Design the body tube of a truck's hydraulic steering cylinder; 4,000 a year. All positions run from its open mouth.

- A gland closes the mouth. Its 33 kN reaches the tube through a ring of 3.2 mm round wire, 60 mm mean diameter, centred at 11 mm and bearing at 45 degrees. A punch must reach the ring from outside.
- A piston runs in a 60 mm bore; its band and seal work from 48 to 261 mm.
- Oil enters and leaves under welded bosses at 41, 274, 323 and 553 mm in one row, and at 296 mm, 45 degrees round. From 296 mm it goes on into a liner, 59 mm outside, through 4 mm holes at 302.5 mm. Each way is at least 4 mm wide.
- Fixed O-rings sit at 19 to 24, 282 to 287, 311 to 315 and 541 to 545 mm. All seals enter from the mouth.
- A steel cap with a 59.9 mm spigot is welded on at 574 mm. Its weld face starts at 62 mm diameter and slopes back 30 degrees.

Pressure is 150 bar, proof 225. Keep the outside under 80 mm. Expect road salt and -30 to 80 C.

Bosses and cap are welded on, so I choose S355 tube, turned at the ends, drilled, honed, and painted outside. At 72 mm outside the wall is 6 mm.

Every seal that bears on the bore, save the O-ring at 19 to 24 mm, has to slide past oil holes on its way in. Each 6 mm hole therefore opens into a recess of 61.4 mm diameter with ramps of about 20 degrees, and no lip meets a sharp edge. The recess at 296 mm runs on to 305 mm, over the liner's holes. The recesses lie clear of the piston's working track and of the fixed O-rings. Hoop stress in a recess at 225 bar is 142 MPa, against 355 yield; the hole edges see more and need the proof test.

The mouth tapers from 62.6 to 60 mm over 5 mm to lead the seals in. The wire ring's groove is 1.6 mm deep, with a 45 degree flank toward the mouth to take the load and a 20 degree ramp behind for the seals. Less the punch hole, 912 mm² of wall is left there and carries 33 kN at 36 MPa. A 5 mm hole at 11 mm admits the punch. The far end is bevelled to a 62 mm root, which makes a vee with the cap.

CAD program (OpenSCAD, mm):

```openscad
// Barrel.

$fn = 96;
eps = 0.01;

BARREL_D = 72;
BARREL_L = 574;
BORE = 60;
PORTS_AT = [41, 274, 323, 553];  // steer in, steer out, drain, rear accumulator feed
FEED_AT = 296;
PORT_ANGLE = 45;
OIL_HOLE = 6;
RING_AT = 11;
PUNCH_HOLE = 5;  // the gland's wire ring is lifted through this hole
RING_WIRE = 3.2;
RING_FLANK = RING_WIRE / sqrt(2);  // the ring bears on flanks of 45 degrees
WELD_ROOT = BORE + 2;
WELD_BEVEL = 3;
BARREL_OUT = [[BARREL_D - 1, 0], [BARREL_D, 0.5], [BARREL_D, BARREL_L - WELD_BEVEL], [WELD_ROOT, BARREL_L]];
BARREL_MOUTH = [[BORE + 2.6, 0], [BORE, 5], [BORE, RING_AT - RING_FLANK],
                [BORE + RING_WIRE, RING_AT - RING_FLANK + RING_WIRE / 2],
                [BORE + RING_WIRE, RING_AT + RING_FLANK - RING_WIRE / 2],
                [BORE, RING_AT + 5]];  // seals enter over 15 and 20 degrees
// seals pass every oil hole untouched, in a recess with 20 degree ramps
RECESS_D = 61.4;
RECESS_HALF = 3.5;
RECESS_RAMP = 2;
FEED_REACH = 9;
RECESSES = [each [for (z = PORTS_AT) [z - RECESS_HALF, z + RECESS_HALF]],
            [FEED_AT - RECESS_HALF, FEED_AT + FEED_REACH]];
BARREL_IN = [[BARREL_MOUTH[0][0], -eps], each BARREL_MOUTH, [BORE, BARREL_L + eps]];


// The half section from the axis out to (diameter, z) points.
module section(outline) {
    polygon([
        [0, outline[0][1]],
        for (p = outline) [p[0] / 2, p[1]],
        [0, outline[len(outline) - 1][1]]
    ]);
}

// A hole from the axis of a round piece outward.
module radial(z, d, angle = 0) {
    translate([0, 0, z])
        rotate([0, 90, angle])
            cylinder(d = d, h = BARREL_D);
}

module barrel() {
    difference() {
        rotate_extrude()
            difference() {
                section(BARREL_OUT);
                section(BARREL_IN);
                for (r = RECESSES)
                    section([[BORE, r[0] - RECESS_RAMP], [RECESS_D, r[0]],
                             [RECESS_D, r[1]], [BORE, r[1] + RECESS_RAMP]]);
            }
        for (z = PORTS_AT)
            radial(z, OIL_HOLE, PORT_ANGLE);
        radial(FEED_AT, OIL_HOLE);
        radial(RING_AT, PUNCH_HOLE, PORT_ANGLE);
    }
}

barrel();
```
